What returns an ammeter's pointer to zero, and sets how far a given current moves it? That is your part. It must give 4.3 µN·m at 90° of turn, in proportion to the angle, and carries no current.

The inner end is soldered to a brass collet 1.7 mm across on the shaft. The outer end is soldered to the inner face of a brass tab, 1.6 wide, which stands 4.26 from the shaft's axis. Measured down from the bridge over it, there is free height from 0.3 to 1.5; the collet's top is at 0.7, and the tab reaches down to 1.4.

The pointer can turn from −6° to 96°, and the tab itself shifts by up to 6° either way when zero is set. Turns must not touch each other. It lives in still air from −20 to 60 °C, and must not take a set or be magnetic. One per meter, 20,000 a year.

Phosphor bronze is non-magnetic, springy and easy to solder. The spring is coiled from flat wire, 0.05 × 0.25.

The torque fixes the length. The rate needed is 4.3/1.57 = 2.74 µN·m per radian, and E·b·t³/12L gives that with 104 mm free. The shape is a flat spiral built of half turns. The first lies on the collet for soldering, and thirteen more grow outwards by 0.24 in radius each. The last one ends against the tab's face, with a straight 0.8 for the joint.

Neighbouring turns are 0.43 apart, so they have room to close as the spring winds. At the worst, 102° between pointer and tab, the bending stress is 6 × 4.9 µN·m/(0.25 × 0.05²) = 47 MPa, which is low for bronze, so I expect no set.

Thickness counts by its cube: 1 µm more makes the spring 6% stiffer. Springs therefore have to be graded by torque.

The model, in CadQuery:

```python
"""Hairspring. 104 long between its solder joints: 2.75 micronewton-metres a radian, 4.3 at full scale.

Z is the shaft's axis and points up to the bridge, whose underside is at z = 5.7.
"""

import cadquery as cq

TAB_W = 1.6
COLLET_D = 1.7
HAIR_T, HAIR_W, HAIR_PITCH, HAIR_HALVES, HAIR_Z = 0.05, 0.25, 0.48, 14, 4.5
HAIR_RADII = [(COLLET_D + HAIR_T + n * HAIR_PITCH) / 2 for n in range(HAIR_HALVES)]

# each half coil: its centre's y, its radius, and the side it bulges to
coils = [(n % 2 * HAIR_PITCH / 2, r, 1 if n % 2 else -1) for n, r in enumerate(HAIR_RADII)]
end_y = coils[-1][0] + coils[-1][1]

# out along the outer face, round the tail, and back along the inner face
spring = cq.Workplane("XY", origin=(0, 0, HAIR_Z)).moveTo(0, HAIR_RADII[0] + HAIR_T / 2)
for y, r, side in coils:
    outer = side * (r + HAIR_T / 2)
    spring = spring.threePointArc((outer, y), (0, y + outer))
spring = (
    spring.lineTo(-TAB_W / 2, end_y + HAIR_T / 2)
    .lineTo(-TAB_W / 2, end_y - HAIR_T / 2)
    .lineTo(0, end_y - HAIR_T / 2)
)
for y, r, side in reversed(coils):
    inner = side * (r - HAIR_T / 2)
    spring = spring.threePointArc((inner, y), (0, y - inner))
spring = spring.close().extrude(HAIR_W)

result = spring
```
